In a spring-applied motor brake, a lined disc is squeezed against a fixed plate, which is the part wanted. Datum: brake axis; angles from +x.

- Lining: 43 to 52 mm across, pressed on the plate with 126 N. Friction on this face reaches 1.05 N·m.
- Supports: three spacers, 6 mm across, with M3 screws through them, on radius 29.5 at 30°, 150° and 270°.
- A toothed hub, 30 mm across, turns in the middle at up to 4500 rpm.
- An electrical plug, 4 mm radially by 5.6 mm across, passes at radius 29.5, 330°.
- Housing bore round the plate: 69.5 mm.
- The brake's air gap is only 0.2 mm, and the spacers stand on the friction face, so this face must be flat right out to their seats.
- Dry, with lining dust, to about 100 °C.
- One in each of 12,000 motors a year.

Flatness decides the process: the plate is stamped from 2.5 mm S235 strip, then ground on both faces to 2.3 mm. Zinc protects it outside the masked friction face.

It is a ring from 32 to 68 mm across. The bore clears the hub's teeth by 1 mm and the rim clears the housing by 0.7 mm.

Each of the three screws carries 42 N of spring force and about 12 N from friction, so plain 3.4 mm clearance holes are enough. They lie outside the lining's track.

The plug passes through an open notch 7 mm wide, with 0.7 mm on either side. It starts at a radius of 27 mm, 1 mm outside the lining, so the friction face is never interrupted. Inside the notch an 11 mm wide ring of metal stays whole.

The part in FreeCAD (millimetres):

```python
"""Brake plate."""

import FreeCAD as App
import Part
from FreeCAD import Vector

CLEARANCE = {2: 2.4, 3: 3.4, 4: 4.5}
LEAD_ANGLE = 330
BRAKE_R = 29.5
BRAKE_ANGLE = 30
PLATE_D = 68
PLATE_T = 2.3
PLATE_ID = 32
NOTCH_FROM = 27
NOTCH_W = 7
NOTCH_R = 1


def plug_notch():
    """The way for the brake's plug through the plate."""
    length = PLATE_D / 2 + 2 * NOTCH_R - NOTCH_FROM
    notch = Part.makeBox(length, NOTCH_W, PLATE_T, Vector(NOTCH_FROM, -NOTCH_W / 2, 0))
    upright = [e for e in notch.Edges if e.BoundBox.ZLength > PLATE_T / 2]
    notch = notch.makeFillet(NOTCH_R, upright)
    return notch.rotated(Vector(0, 0, 0), Vector(0, 0, 1), LEAD_ANGLE)


plate = Part.makeCylinder(PLATE_D / 2, PLATE_T)
plate = plate.cut(Part.makeCylinder(PLATE_ID / 2, PLATE_T))
plate = plate.cut(plug_notch())
for i in range(3):
    hole = Part.makeCylinder(CLEARANCE[3] / 2, PLATE_T, Vector(BRAKE_R, 0, 0))
    plate = plate.cut(hole.rotated(Vector(0, 0, 0), Vector(0, 0, 1), BRAKE_ANGLE + i * 120))

result = plate
Part.show(result)
```
